Door handles on a glass shower door are screwed together through the pane, one handle outside and one inside. Steel must touch the glass nowhere.

- The glass is 6 mm thick with a 10 mm hole. An M5 screw passes through the middle.
- The handle's foot is a flat rectangle of 15 x 20 mm, centred on the screw.
- One of these pieces goes in from each side of every hole, and both are alike.
- It seals the hole against spray, and lets the handle shift slightly while it is being lined up.
- A pull of 100 N on the handle is shared by two screws.
- With four holes per enclosure the need is 160,000 a year.

Two jobs, sealing under the foot and keeping the screw off the hole's edge, fit in one soft moulding: a flange with a collar. At this number an injection mould pays, and clear TPE hardly shows through the glass.

The flange is 14 mm across, so it stays hidden under the 15 mm foot and still covers 2 mm of glass all round the hole. It is 1.8 mm thick, meant to be squeezed to about 1.5 mm. A 50 N pull per screw adds 50 / 75 mm² = 0.7 MPa on that ring.

The collar is 8 mm in diameter, which leaves 1 mm all round in the glass for lining up the handle. It is 2.5 mm long, so two collars meeting from opposite sides leave 1 mm between them and never keep the flanges from closing. The bore is 5.5 mm for the M5 screw.

The part in FreeCAD (millimetres):

```python
"""Handle washer. A soft flange that seals under the leg, and a collar that keeps the screw off the glass"""

import FreeCAD as App
import Part
from FreeCAD import Vector

GLASS = 6
HANDLE_CLEAR = 5.5
COLLAR_D = 8
WASHER_D = 14
WASHER_FREE = 1.8

collar_h = GLASS / 2 - 0.5

flange = Part.makeCylinder(WASHER_D / 2, WASHER_FREE)
collar = Part.makeCylinder(COLLAR_D / 2, collar_h, Vector(0, 0, -collar_h))
hole = Part.makeCylinder(HANDLE_CLEAR / 2, collar_h + WASHER_FREE + 2, Vector(0, 0, -collar_h - 1))

washer = flange.fuse(collar).cut(hole).removeSplitter()

result = washer
Part.show(result)
```
